- Joins a school microscope's base, focus drive, objectives and head. The instrument must stay under 5 kg.
- Heights run from the base's deck, distances back from the vertical light axis, which stays open.
- Focus guide: bar 29.4 mm wide, 97 mm tall, standing on the deck, back face at 78.8 mm. Its 8 mm wide rack reaches back to 82.5 mm, between 23 and 75 mm high. Its three M3 gib screws, 64 mm back and 24, 45 and 66 mm high, are set from the user's right.
- Focus shaft: two 14 mm bushes across the column, 88 mm back, 51 mm high, flanges 43 mm apart.
- Nosepiece: 62 mm disc with an 8.9 mm spigot, on a face looking down and 20° forward. The face crosses the light axis at 159.9 mm; the spigot is 14 mm forward.
- Head: turns on a level face at 191 mm, with a 45.9 mm plug 9.7 mm deep.
- Knobs turn from 19.3 mm off centre; near the shaft 21.5 mm is free.
- 10 N rests on the stage. Wiped with ethanol.
- 20,000 a year.

Four neighbours must stand true to one light axis, so the arm is one die casting with four milled seats: foot, guide, nosepiece and head. Aluminium suits the 5 kg limit; zinc would weigh about 2.4 times as much.

The column is 37 mm wide, to pass between the knobs. It is hollow and open below, so its core draws out downward. Its side walls are 2.4 mm at the foot. The core's rear corners are cut off, which leaves metal for two M4 bolts.

A web across the column backs the focus guide, with a slot where the rack meets its pinion. At the bushes the wall is only 3 mm, so a boss on each side doubles the seat to 6 mm.

The head's socket is 46 mm wide and 10.5 mm deep: the plug turns with 0.1 mm of play and doesn't bottom. The 57 mm ring leaves 5.5 mm of metal round it for three M3 clamp screws.

CAD program (CadQuery, mm):

```python
"""Arm. Z is the light axis, with the base's deck at z = 61; the user sits at +X, so distances back are negative x."""

from math import cos, radians, sin, tan
import cadquery as cq


def tand(angle):
    return tan(radians(angle))


def polar(r, angle, *z):
    return (r * cos(radians(angle)), r * sin(radians(angle)), *z)


GIB_T = 0.8
GIB_HOLE = 1.2
DECK = 61
ARM_BACK, ARM_FRONT, ARM_HALF, ARM_STEP = -112.5, -60.5, 18.5, 158
RING_D, RING_TOP, SOCKET_D = 57, 252, 46
ARM_BOLTS = [(-108.6, -14.6), (-108.6, 14.6)]
GUIDE_BACK, GUIDE_HALF, FOCUS_VEE = -78.8, 14.7, (15, 8, 60)  # the dovetail's mouth, depth and angle
GUIDE_SCREWS, SIDE_SCREW = [(-4, 151), (4, 151)], (-66.5, -ARM_HALF, 85)
FOCUS_GIB = (8, 21)  # width, and pitch of its three screws
FOCUS_X = -88
FOCUS_Z = 112
BUSH_END = 21.5
SHOULDER_Z = 209
TILT = 20
PORT_R = 19
TURRET_TOP, SUPPORT_TOP, SUPPORT_SCREWS = 6.6, 11.2, [(-3, -11), (-3, 11)]
HEAD_SCREWS = (-100, 20, 140)
TURRET = cq.Plane(
    origin=(PORT_R * cos(radians(TILT)), 0, SHOULDER_Z + PORT_R * sin(radians(TILT))),
    xDir=(cos(radians(TILT)), 0, sin(radians(TILT))),
    normal=(-sin(radians(TILT)), 0, cos(radians(TILT))),
)
UP = (0, 0, 1)
AFT = (-1, 0, 0)
LEFT = (0, -1, 0)
RIGHT = (0, 1, 0)
COARSE_PITCH = {3: 0.5, 4: 0.7}


def rect(u0, u1, v0, v1, r=0):
    return [(u0, v0, r), (u1, v0, r), (u1, v1, r), (u0, v1, r)]


def outline(corners):
    """A face through corners (u, v) or (u, v, radius)."""
    face = cq.Face.makeFromWires(cq.Wire.makePolygon([cq.Vector(c[0], c[1], 0) for c in corners], close=True))
    for u, v, *r in corners:
        if r and r[0]:
            corner = cq.Vector(u, v, 0)
            nearest = min(face.Vertices(), key=lambda vertex: (vertex.Center() - corner).Length)
            face = face.fillet2D(r[0], [nearest])
    return face


def pad(corners, start, end, draft):
    """Extrudes corners from start up to end; it narrows by draft on the way."""
    solid = cq.Solid.extrudeLinear(outline(corners), cq.Vector(0, 0, end - start), draft)
    return solid.moved(cq.Location((0, 0, start)))


def turned(*profile):
    """Corners (diameter, z) or (diameter, z, radius), revolved about Z."""
    face = outline([(d / 2, *rest) for d, *rest in profile])
    solid = cq.Solid.revolve(face, 360, cq.Vector(0, 0, 0), cq.Vector(0, 1, 0))
    return solid.rotate(cq.Vector(0, 0, 0), cq.Vector(1, 0, 0), 90)


def boss(d, start, end, draft=0):
    """A round boss or cored hole of diameter d at start, which narrows by draft toward end."""
    return turned((0, start), (d, start), (d - 2 * abs(end - start) * tand(draft), end), (0, end))


def above(location):
    """A block that fills the space above a location's XY plane."""
    return cq.Solid.makeBox(200, 200, 200, cq.Vector(-100, -100, 0)).moved(location)


def hole(d, at, along, depth, thread=()):
    """The tool for a drilled hole; depth runs to the drill's point."""
    tool = turned((0, -1), *(thread or [(d, -1)]), (d, depth - 0.3 * d), (0, depth))
    return tool.moved(cq.Plane(origin=at, normal=along).location)


def tapped(m, at, along, depth):
    d = round(m - COARSE_PITCH[m], 2)
    drilled = round(depth + 2 * COARSE_PITCH[m] + 0.3 * m, 1)
    return hole(d, at, along, drilled, [(m, -1), (m, depth), (d, depth)])


def along_turret(x, y, z):
    return TURRET.toWorldCoords((x, y, z))


# where the cone points of the focus gib's three screws come to rest
FOCUS_GIB_X = ARM_FRONT - FOCUS_VEE[1] / 2 + (GIB_T + GIB_HOLE) / 2 * cos(radians(FOCUS_VEE[2]))
FOCUS_GIB_POINTS = [(FOCUS_GIB_X, 106 + k * FOCUS_GIB[1]) for k in (-1, 0, 1)]
LIGHT_HOLE = (-PORT_R + (TURRET_TOP + SUPPORT_TOP) / 2 * tand(TILT), 0)
ARM_HOLES = [
    *[tapped(4, (x, y, DECK), UP, 10) for x, y in ARM_BOLTS],
    *[tapped(3, (GUIDE_BACK, y, z), AFT, 6) for y, z in GUIDE_SCREWS],
    tapped(3, SIDE_SCREW, RIGHT, 5),
    *[tapped(3, polar(RING_D / 2, a, RING_TOP - 4), polar(-1, a, 0), 7.5) for a in HEAD_SCREWS],
    *[hole(3.4, (x, ARM_HALF, z), LEFT, 6) for x, z in FOCUS_GIB_POINTS],
    hole(14, (FOCUS_X, -BUSH_END, FOCUS_Z), RIGHT, 2 * BUSH_END + 7),
    *[
        hole(d, along_turret(x, y, SUPPORT_TOP), TURRET.zDir, depth)
        for d, (x, y), depth in (
            (16, (LIGHT_HOLE[0] + 1.5, 0), 14),
            (9, (0, 0), 9),
            *[(3.4, spot, 7) for spot in SUPPORT_SCREWS],
        )
    ],
]


def arm_cores():
    """The hollow of column and beam, open below, and the hollow of the ring."""
    back = [(-110.2, -8.3, 2), (-102.3, -16.2, 2), (-81.8, -16.2, 2), (-81.8, 16.2, 2), (-102.3, 16.2, 2), (-110.2, 8.3, 2)]
    roof = [(-115, 40), (0, 40), (0, 247), (-115, 220.7)]
    corner = [(-120, 205), (-109, 205), (-107, 218), (-101, 224), (-101, 240), (-120, 240)]
    column = (
        cq.Workplane(obj=pad(back, DECK - 14, 240, 0.6))
        .union(pad(rect(GUIDE_BACK + 0.3, -15, -16.2, 16.2, 2), DECK - 14, 246, 0.6))
        .union(pad(rect(-86, -75, -5.8, 5.8), DECK - 14, 143, 0.6))
        .intersect(cq.Workplane("XZ").polyline(roof).close().extrude(20, both=True))
        .cut(cq.Workplane("XZ").polyline(corner).close().extrude(20, both=True))
        .cut(boss(RING_D + 1.6, 247, DECK - 15, 0.6))
    )
    ring = cq.Workplane(
        obj=turned((0, 220.2), (12, 220.2), (43.6, 232.5, 2), (SOCKET_D - 0.2, RING_TOP + 15), (0, RING_TOP + 15))
    ).intersect(above(TURRET.location * cq.Location((0, 0, SUPPORT_TOP + 4.5))))
    return column, ring


def arm_casting():
    # its two machined faces are cast as flat roofs
    ring = cq.Workplane(
        obj=turned((0, 216), (14, 216), (53, 232, 1), (53, 235), (RING_D, 236.5, 1), (RING_D, RING_TOP + 1), (0, RING_TOP + 1))
    ).rotate((0, 0, 0), (0, 0, 1), 90)
    for angle in (-0.7, 0.7):
        roof = cq.Location((0, 0, 0), (1, 0, 0), angle)
        ring = ring.intersect(above(TURRET.location * cq.Location((0, 0, SUPPORT_TOP - 0.6)) * roof))
        ring = ring.cut(above(cq.Location((0, 0, RING_TOP + 0.55)) * roof))

    # one half of the arm, drawn flat and then stood up
    side = outline([
        (ARM_BACK, DECK - 0.6), (ARM_FRONT, DECK - 0.6), (ARM_FRONT, ARM_STEP), (-77, ARM_STEP),
        (-77, 203, 8), (-18, 238), (-18, 246.5), (ARM_BACK, 225, 12),
    ]).outerWire()
    flank = side.offset2D(-ARM_HALF * tand(0.7), "intersection")[0].moved(cq.Location((0, 0, ARM_HALF)))
    half = (
        cq.Workplane(obj=cq.Solid.makeLoft([side, flank]))
        .faces(">Z")
        .edges()
        .filter(lambda e: e.Center().y > ARM_STEP + 1 or e.Center().x < ARM_BACK + 1)
        .fillet(1.2)
        .union(boss(26, ARM_HALF, BUSH_END, 5).moved(cq.Location((FOCUS_X, FOCUS_Z, 0))))
        .rotate((0, 0, 0), (1, 0, 0), 90)
    )
    arm = half.mirror("XZ", union=True).union(ring)
    for core in arm_cores():
        arm = arm.cut(core)
    return arm


machined = cq.Workplane("XY").box(160, 80, RING_TOP - DECK, centered=False).translate((-120, -40, DECK))
guide = (
    cq.Workplane("XY")
    .box(ARM_FRONT + 1 - GUIDE_BACK, 2 * (GUIDE_HALF + 0.3), ARM_STEP + 4 - (DECK - 10), centered=(False, True, False))
    .edges("|X")
    .fillet(3)
    .translate((GUIDE_BACK, 0, DECK - 10))
)
arm = (
    arm_casting()
    .intersect(machined)
    .cut(boss(SOCKET_D, RING_TOP, RING_TOP - 10.5))
    .cut(boss(70, SUPPORT_TOP, 0).moved(TURRET.location))
    .cut(guide)
)
for tool in ARM_HOLES:
    arm = arm.cut(tool)

result = arm
```
